- Closes each end of a servo motor's rotor core and takes the weights that balance the rotor.
- Datum: end face of the core, on the axis.
- Shaft seat: 36.04 mm, press fit.
- Magnets of alternating polarity end 0.25 mm from the plate and reach 62 mm diameter.
- The finished rotor slides through a 64 mm bore.
- Beyond one plate, 4 mm from the core, the shaft has a 39 mm collar.
- 2,000 rpm, up to 150 °C.
- 800 a year.

A steel plate this close to the magnets would carry flux from one pole to the next and weaken the motor. Brass does not, and C360 turns and drills easily from bar.

The plate is 61 mm across. It covers the magnets' ends almost to their crowns and stays inside the rotor's own 62 mm, so it cannot touch the bore first. It is 4 mm thick, filling the space up to the collar, with a 36 mm bore that presses on the shaft. That press alone does not hold at 150 °C: brass grows about 9 millionths per °C more than the steel shaft, which over 36 mm and 130 °C makes 0.042 mm, and the fit has only 0.04 mm to give. A loose plate can turn, and the one without a collar can also creep off the core, so both are also held by a retaining compound rated for 180 °C. It is spread on the shaft where the plate will sit, and the plate goes on heated to 150 °C, when its bore clears the cold shaft by a little over 0.05 mm. Pressed on cold, it would scrape the compound off along the seat.

Twelve 4 mm holes on a 50 mm circle take the weights, one every 30°. A steel plug that fills one hole weighs 0.4 g and corrects 10 g mm. The holes leave 3.5 mm of brass outside them, so the plugs are held against being thrown out. Endwise only their fit would hold them, and the same heat takes about 0.005 mm from it, so they go in with the same compound.

The model, in build123d:

```python
"""Balance plate. Ends the rotor stack; its holes take the balancing weights."""

from math import cos, radians, sin
from build123d import *

LEAD_IN = 0.5
CORE_BORE = 36
BALANCE_D, BALANCE_T, BALANCE_HOLES, BALANCE_HOLE_D, BALANCE_CIRCLE = 61, 4, 12, 4, 50


def polar(r, angle):
    return r * cos(radians(angle)), r * sin(radians(angle))


def spun(point, angle):
    """A point turned about the origin; a corner radius behind x and y is kept."""
    (c, s), (x, y, *rest) = polar(1, angle), point
    return (x * c - y * s, x * s + y * c, *rest)


def around(points, count, start=0):
    return [spun(p, start + 360 * k / count) for k in range(count) for p in points]


def on_circle(d, count, start=0):
    return around([(d / 2, 0)], count, start)


UP = (Align.CENTER, Align.CENTER, Align.MIN)
BALANCING_HOLES = on_circle(BALANCE_CIRCLE, BALANCE_HOLES)

with BuildPart() as plate:
    Cylinder(BALANCE_D / 2, BALANCE_T, align=UP)
    Hole(CORE_BORE / 2)  # goes on hot, with retaining compound for 180 C on the shaft
    chamfer(plate.edges().group_by(Axis.Z)[-1], LEAD_IN)
    with Locations(BALANCING_HOLES):
        Hole(BALANCE_HOLE_D / 2)  # the plugs take the same compound

result = plate.part
```
